Behind a propeller hub of 62 mm diameter sits a stepped magnet rotor of welded stainless steel. It needs a smooth cover that leads the water in to the tail.

From the hub's aft face, the rotor measures 57 mm across up to 39 mm, 44 mm up to 54.7 mm, and 35.5 mm up to 63.5 mm. A weld seam runs round the step at 39 mm and must not be touched. A screwed cap with a 38 mm rim closes the tail at 64 mm, and can press your piece forward against the step at 54.7 mm.

The cover turns with the rotor at 1,750 r/min, carries no thrust and lies in seawater at up to 85 bar. Standing water between it and the rotor would corrode both. Quantity is 150 a year.

Nothing drives through this cover, so it can be thin. I turn it from 6061-T6 and anodise it; all bores come from one chucking, then the curved tail.

Outside, it continues the hub's 62 mm for 25.8 mm, then curves on a 66 mm radius to 38 mm, flush with the cap. The curve starts tangent to the cylinder, so there is no edge in the flow.

Inside, it follows the rotor in three bores of 57.1, 45 and 35.7 mm. Only the last shoulder bears, on the rotor's step at 54.7 mm, where the cap clamps it. The first shoulder stays 0.3 mm clear of the weld, and the front rim 0.2 mm clear of the hub, so neither takes the clamping force.

The wall is 2.45 mm at the front and 1.1 mm at its thinnest, beside the weld. Sealant fills the gap to the rotor and keeps seawater out.

CAD program (build123d, mm):

```python
"""Hub fairing: z = 0 at its front rim, 0.2 mm behind the hub's aft face; z runs forward, so the tail ends at -63.8.

Names in _X are stations along the thruster, where the hub's aft face lies at -76.
"""

import math
from build123d import *

GLUE_GAP = 0.1  # on diameter
CONE_LENGTH = 31
END_PLAY = 0.2
WEB = 3
RUNNER_DISC = 2.5
THRUST_WASHER = 3
FLANGE_LENGTH = 12
HUB_GAP = 1.5
BARRIER_LENGTH = 91
JOURNAL_FRONT = -FLANGE_LENGTH - HUB_GAP
MAGNET_X = -113
HUB_D, HUB_X, HUB_LENGTH = 62, JOURNAL_FRONT - CONE_LENGTH, 31.5
MAGNET_CAN_D = 57
LINER_FLANGE = 2
LINER_HEAD_D = 44
LINER_TAIL_D = 35.5
WELD_SUNK = 0.3
TAIL_X = -140
WEB_X = -CONE_LENGTH - BARRIER_LENGTH - RUNNER_DISC - END_PLAY - THRUST_WASHER  # front face of the wall inside the rotor that takes the thrust; its aft face, WEB further aft, is the step at 54.7 mm
FAIRING_X, TAIL_D, TAIL_CURVE, CURVE_X = HUB_X - HUB_LENGTH - 0.2, 38, 66, -102
FAIRING_END, FAIRING_SEAT, FAIRING_STEP = TAIL_X - FAIRING_X, WEB_X - WEB - FAIRING_X, MAGNET_X - LINER_FLANGE - WELD_SUNK - FAIRING_X
FAIRING_OUTSIDE = [(TAIL_D, FAIRING_END), (HUB_D, CURVE_X - FAIRING_X, "arc", TAIL_CURVE), (HUB_D, 0, "C", 0.2)]
FAIRING_INSIDE = [
    (LINER_TAIL_D + 2 * GLUE_GAP, FAIRING_END), (LINER_TAIL_D + 2 * GLUE_GAP, FAIRING_SEAT, "C", 0.4), (LINER_HEAD_D + 1, FAIRING_SEAT),
    (LINER_HEAD_D + 1, FAIRING_STEP, "C", 0.4), (MAGNET_CAN_D + GLUE_GAP, FAIRING_STEP), (MAGNET_CAN_D + GLUE_GAP, 0, "C", 0.4)]


def contour(rows, inside=False):
    """Rows with their chamfers and radii worked out, as (diameter, z, radius of the arc that ends there; + bulges outward)."""
    corners = [Vector(d / 2, z) for d, z, *_ in rows]
    along_face = Vector(1 if inside else -1, 0)
    corners = [corners[0] + along_face, *corners, corners[-1] + along_face]
    points = []
    for before, corner, after, (_, _, *detail) in zip(corners, corners[1:], corners[2:], rows):
        kind, size = detail or ("", 0)
        back, on = (before - corner).normalized(), (after - corner).normalized()
        if kind == "C":
            points += [(corner + back * size, 0), (corner + on * size, 0)]
        elif kind == "R":
            leg = size / math.tan(math.radians(back.get_angle(on)) / 2)
            points += [(corner + back * leg, 0), (corner + on * leg, math.copysign(size, on.cross(back).Z))]
        else:
            points.append((corner, size))
    return [(round(2 * p.X, 4), round(p.Y, 4), radius) for p, radius in points]


def half_section(rows, inside=False):
    """The face between a turned contour and the axis."""
    points = contour(rows, inside)
    with BuildSketch(Plane.XZ) as section:
        with BuildLine():
            for (d0, z0, _), (d1, z1, radius) in zip(points, points[1:]):
                if radius:
                    RadiusArc((d0 / 2, z0), (d1 / 2, z1), -radius)
                else:
                    Line((d0 / 2, z0), (d1 / 2, z1))
            Polyline((points[-1][0] / 2, points[-1][1]), (0, points[-1][1]), (0, points[0][1]), (points[0][0] / 2, points[0][1]))
        make_face()
    return section.sketch


with BuildPart() as fairing:
    revolve(half_section(FAIRING_OUTSIDE), Axis.Z)
    revolve(half_section(FAIRING_INSIDE, inside=True), Axis.Z, mode=Mode.SUBTRACT)

result = fairing.part
```
